Job: in a 20 mm air cylinder with a two-part piston, the half that faces away from the rod. It carries the piston's seal and locates a magnet for position switches. All distances are from the joint face, away from the rod.

- The front half has a flat joint face round a 6 mm bore, chamfered 1 mm for the O-ring. Its rim, 15.2 mm inside and 17 mm outside, reaches back to 2 mm and must not be clamped.
- Magnet: 10 mm bore, 15 mm outside, 2 mm thick, inside that rim.
- A guide ring 2.5 mm wide starts 0.5 mm ahead of the joint and needs 0.1 mm of side play.
- Seal: double-acting, 20 x 14 x 2.24.
- O-ring 6 x 1 on the 5.96 mm rod stub, at the joint.
- Elastic washer (the cushion) on the far side: 13 mm bore with a 0.7 mm rim, then a 14.8 mm recess 2 mm deep.
- The washer lands on the cylinder's end cap: a flat face, 19 mm across, with a hole for the nut, 12.5 mm in diameter and 4.3 mm deep.
- Thin M6 nut, 10 mm across flats and 3 mm high, clamping with 2.5 kN at 8.7 mm. The rod stub ends 0.8 mm beyond it.
- Pressure 10 bar, blows 1,150 N, quantity 5,000 a year.

The clamping force must miss both magnet and guide ring, so it runs through a hub 9.9 mm in diameter and 2.1 mm long. That is 0.1 mm longer than the magnet, and it gives the guide ring its side play too. Outside the O-ring's 1 mm chamfer the hub still has 27 mm² of face: 2,500 / 27 = 93 N/mm², which 6061-T6 carries.

Behind the hub come a 1.2 mm land, the seal groove, 14 mm in diameter and 2.5 mm wide, and a 1.5 mm land. The lands are 19.5 mm in diameter, so they stay off the bore.

A 13 mm neck and a 14.4 mm lip hold the washer, which snaps on. The lip is also the metal stop if the washer is crushed: nut and stub then reach 3 + 0.8 = 3.8 mm into the cap's hole, 0.5 mm short of its floor.

Lands, groove and bore are turned in one chucking, so the seal runs true to the rod. Tumbling takes off the burrs.

The part in build123d (millimetres):

```python
"""Rear half piston."""

from build123d import *

BORE = 20
LEAD_IN, SMALL_LEAD_IN = 0.4, 0.2
EDGE = 0.3
M6 = (6, 1, 5)
STUB_D = M6[0]
PISTON_D = 19.5  # the lands stay clear of the bore
ORING_VEE = 1  # the halves' chamfers make its groove
RING_PLAY = 0.1  # the guide ring's, in the bore and between its flanks
MAGNET = (10, 15, 2)  # bore, outside, width: it lies under the guide ring
MAGNET_HUB_D = MAGNET[0] - 0.1
MAGNET_HUB_L = MAGNET[2] + RING_PLAY  # the nut clamps the halves through this hub, not through magnet or guide ring
MIDDLE_LAND = 1.2
REAR_LAND = 1.5
PISTON_GROOVE_D, PISTON_GROOVE_W = 14, 2.5  # for a double-acting piston seal 20 x 14 x 2.24
NECK_D, NECK_W = 13, 0.8  # takes the cushion's inner rim
LIP_D, LIP_W = 14.4, 0.6  # its face lands on the cap if the cushion is overloaded
PISTON_GROOVE_Z = MAGNET_HUB_L + MIDDLE_LAND
REAR_FACE_Z = PISTON_GROOVE_Z + PISTON_GROOVE_W + REAR_LAND
UP = (Align.CENTER, Align.CENTER, Align.MIN)
DOWN = (Align.CENTER, Align.CENTER, Align.MAX)


def rims(part, d, *heights):
    """The round edges of that diameter at those heights."""
    rounds = part.edges().filter_by(GeomType.CIRCLE)
    return [e for e in rounds if abs(2 * e.radius - d) < 1e-3 and any(abs(e.arc_center.Z - z) < 1e-3 for z in heights)]


def ring(inner, outer, z, width):
    """The section of a ring or groove about Z, to be revolved."""
    with BuildSketch(Plane.XZ) as section:
        with Locations((inner / 2, z)):
            Rectangle((outer - inner) / 2, width, align=Align.MIN)
    return section.sketch


def chamfered_hole(d, depth, lead_in=LEAD_IN):
    Hole(d / 2, depth)
    Cone(d / 2, d / 2 + lead_in, lead_in, align=DOWN, mode=Mode.SUBTRACT)


def piston_blank(start, face):
    """The body from z = start to the cushion's face, and the cushion's hub; the joint face lies on z = 0."""
    top = face + NECK_W + LIP_W
    with BuildPart() as blank:
        Cylinder(MAGNET_HUB_D / 2, top, align=UP)
        with Locations((0, 0, start)):
            Cylinder(PISTON_D / 2, face - start, align=UP)
        with Locations((0, 0, face)):
            Cylinder(NECK_D / 2, NECK_W, align=UP)
        with Locations((0, 0, top)):
            Cylinder(LIP_D / 2, LIP_W, align=DOWN)
            chamfered_hole(STUB_D, top)
        chamfer(rims(blank.part, PISTON_D, face), EDGE)
        chamfer(rims(blank.part, LIP_D, top), SMALL_LEAD_IN)
        chamfer(rims(blank.part, STUB_D, 0), ORING_VEE)
    return blank.part


with BuildPart() as half:
    add(piston_blank(MAGNET_HUB_L, REAR_FACE_Z))
    revolve(ring(PISTON_GROOVE_D, BORE, PISTON_GROOVE_Z, PISTON_GROOVE_W), Axis.Z, mode=Mode.SUBTRACT)

result = half.part
```
